- Where a robot's elbow folds fully, this piece on the lower arm meets a buffer on the elbow.
- Datum: the elbow axis. u runs from it along the arm toward the shoulder, v across the arm.
- Seat: a milled face on the iron arm, u 130 to 192, v 22 to 70, free to be drilled.
- Buffer: a polyurethane pad 42 mm long and 17 wide, level with the first 17 mm below the seat. At the stop its centre is at u 110, v 112, and its face leans 38° to the arm.
- Room below: when the elbow is fully open, its cast wall passes under the piece, 20 mm below the seat.
- The elbow's drive presses with up to 3,000 N m, and the load's weight adds up to 1,000. Both together must be held unharmed.
- A crash may crush the buffer and reach 120 kN; the piece must stay on the arm.
- Quantity: 1,500 a year, painted surroundings, oil and dust.

The buffer lies outside the seat, so the piece must reach out to it. The force is 4,000 / 0.157 = 25 kN. If it passed beside the fixing, it would twist the piece off its seat. So the 16 mm dowel stands on the force's own line, within about 3 mm, and the piece works as a short strut between pad and dowel.

The dowel's shear is 25,000 / 201 = 124 MPa, and about 600 MPa in the 120 kN crash, which a hardened pin bears. Two M8 screws hold the piece down. Their heads are sunk 1 mm below its face, and the face clears the elbow's wall by 20 - 17 = 3 mm.

The outline is a five-sided plate 17 mm thick, as wide as the pad. Its end face is 43 mm long and leans 40°, close to the pad's 38°, so the pad is pressed almost evenly. With no bending to speak of, plain C45 is enough. It is milled from a block in one outline, and the dowel hole is reamed right through.

CAD program (CadQuery, mm):

```python
"""J3 stopper. Here x runs from the shoulder's axis toward the elbow's, which is 870 away: u = 870 - x, and v = y. The seat is at z = 0, and the piece lies below it."""

import cadquery as cq

HOLE, BORE = 9, 14.5  # clearance hole, counterbore
GRIP = 8
J3_STOPPER_PAD = (709, 46)
J3_STOPPER_SCREWS = [(-9, -14), (15, -8)]
J3_STOPPER_DOWEL, DOWEL_D = (-11, 8), 16
J3_STOPPER = [(678, 22), (722, 22), (776, 98), (743, 126), (678, 60)]
J3_STOPPER_HIGH = 17


def make_j3_stopper():
    """J3's peak torque puts 19 kN on either block. A crash at full load and speed (475 J) crushes the buffer, which is renewed, and winds up the arms to 120 kN:
    600 MPa of shear in the hardened dowel, which bears 140 kN, and 115 of bending in the elbow's lug."""
    underside = cq.Plane(origin=(*J3_STOPPER_PAD, -J3_STOPPER_HIGH), xDir=(1, 0, 0), normal=(0, 0, -1))
    stopper = (
        cq.Workplane("XY")
        .polyline(J3_STOPPER)
        .close()
        .extrude(-J3_STOPPER_HIGH)
        .edges("|Z")
        .filter(lambda e: e.Center().y < 90)
        .fillet(4)
        .edges("|Z")
        .filter(lambda e: e.Center().y > 90)
        .fillet(2)
    )
    return (
        stopper.copyWorkplane(cq.Workplane(underside))
        .pushPoints(J3_STOPPER_SCREWS)
        .cboreHole(HOLE, BORE, J3_STOPPER_HIGH - GRIP)
        .pushPoints([J3_STOPPER_DOWEL])
        .hole(DOWEL_D)  # reamed right through
    )


result = make_j3_stopper()
```
